This wheel takes the motor's belt in the vertical drive of a robot arm and turns a smaller drive pulley that carries the lift belt.

Requirements, measured from the drive pulley's shoulder along its axis:
- Speed ratio 5:1 from a flanged 20-tooth pinion; 3 mm pitch belt with round teeth, 9 mm wide, its middle 5.5 mm from the shoulder.
- Seat on the drive pulley: 11 mm long. The first 5 mm are knurled to 23.58 mm, the rest is a 23.46 mm pilot over a bearing, which must not be squeezed.
- Torque up to 3.2 N m both ways, 333 rpm.
- Fixed parts round it: the column's wall and a spacer sleeve begin 51 mm from the axis, a block 55 mm. In front, the motor's bracket begins 12.5 mm from the shoulder and stays 36 mm from the axis.
- Inertia counts: seen at the lift belt, on a radius of 14.3 mm, it adds to the blow on a trapped hand.
- Dry, indoors. 300 a year.

A ratio of 5 from 20 teeth asks for 100 teeth: a pitch diameter of 95.5 mm and 94.7 mm over the tips. The belt's back runs 48.6 mm from the axis, clear of wall, sleeve and block.

Inertia settles the material. In aluminium the toothed disc acts like about 1.1 kg at the lift belt; in steel it would be over 3 kg. So I take 6061, turned from a slice of bar, hobbed, then topped on the lathe.

- The toothed face is 11 mm wide, 1 mm more than the belt on each side. It needs no flanges, because the pinion's guide the belt.
- The grooves give the belt tooth 0.02 mm of play, since this drive reverses.
- The bore is 23.5 mm. It presses on the knurl and slides over the pilot, so the bearing seat beneath stays true. At 3.2 N m the knurl carries 3.2 / 0.0118 = 270 N.
- Chamfers of 0.5 mm lead the bore on. A 40 mm hub stands 4 mm out on the far side, and passes the motor's bracket; the toothed face ends 1.5 mm short of it.

The part in CadQuery (millimetres):

```python
"""Reduction pulley."""

import math
import cadquery as cq

FINE = (3, 0.8, 0.38, 1.28, [(0, 1.1), (0.83, 0.75), (1.15, 0.35)])  # round teeth, 3M
GROOVE_PLAY, HOBS = 0.02, {3: (0.9, 14.5), 5: (1.5, 25)}  # by the belt's pitch: module and angle of the hob whose flank lies along the belt tooth's
REDUCTION_TEETH = 100
REDUCTION_W = 11
REDUCTION_HUB = (40, 4)
DRIVE_SEAT_D = 23.5


def polar(r, angle):
    return r * math.cos(math.radians(angle)), r * math.sin(math.radians(angle))


def pitch_r(teeth, belt=FINE):
    return teeth * belt[0] / (2 * math.pi)


def tip_r(teeth, belt=FINE):
    return pitch_r(teeth, belt) - belt[2]


def involute(module, teeth, tip, shift=0, backlash=0, steps=1, pressure_angle=20):
    """A hobbed outline, with a groove on +x."""
    alpha, pitch = math.radians(pressure_angle), module * teeth / 2
    base, root = pitch * math.cos(alpha), pitch - module * (1.25 - shift)
    half = (math.pi * module / 2 - 2 * shift * module * math.tan(alpha) + backlash) / (2 * pitch)
    flank = []
    for k in range(steps + 1):
        r = root + (tip - root) * k / steps
        roll = math.acos(min(base / r, 1))
        flank.append((r, math.degrees(half + math.tan(roll) - roll - math.tan(alpha) + alpha)))
    return mirrored_grooves(flank[::-1], teeth)


def mirrored_grooves(flank, teeth):
    """A wheel's outline from one flank of a groove, given as (r, degrees) from the tip to the root."""
    return [polar(r, 360 * k / teeth + a) for k in range(teeth) for r, a in [(r, -a) for r, a in flank] + flank[::-1]]


def hob_of(teeth, belt=FINE):
    """The hob is sunk to the standard depth, and shifted sideways until the belt's tooth just goes in."""
    (module, pressure_angle), tip = HOBS[belt[0]], tip_r(teeth, belt)
    alpha, pitch = math.radians(pressure_angle), module * teeth / 2
    shift, widths = round(1.25 + (tip - belt[3] - pitch) / module, 3), []
    for depth, half in belt[4]:
        r = min(math.hypot(tip - depth, half), tip)
        roll = math.acos(pitch * math.cos(alpha) / r)
        widths.append(2 * pitch * (math.asin((half + GROOVE_PLAY / 2) / r) - math.tan(roll) + roll + math.tan(alpha) - alpha))
    return {"module": module, "shift": shift, "pressure_angle": pressure_angle, "backlash": round(max(widths) - math.pi * module / 2 + 2 * shift * module * math.tan(alpha), 3)}


def hobbed(teeth, belt=FINE):
    # the groove's floor is flat where the belt maker's is round
    return involute(teeth=teeth, tip=tip_r(teeth, belt), steps=1 if teeth > 30 else 3, **hob_of(teeth, belt))


hub_d, hub_h = REDUCTION_HUB

result = (
    cq.Workplane("XY")
    .polyline(hobbed(REDUCTION_TEETH))
    .close()
    .extrude(REDUCTION_W)
    .faces(">Z")
    .workplane(origin=(0, 0, REDUCTION_W))
    .circle(hub_d / 2)
    .extrude(hub_h)
    .faces(">Z")
    .workplane(origin=(0, 0, REDUCTION_W + hub_h))
    .hole(DRIVE_SEAT_D)
    .edges("%CIRCLE")
    .edges(cq.selectors.RadiusNthSelector(0))
    .chamfer(0.5)
)
```
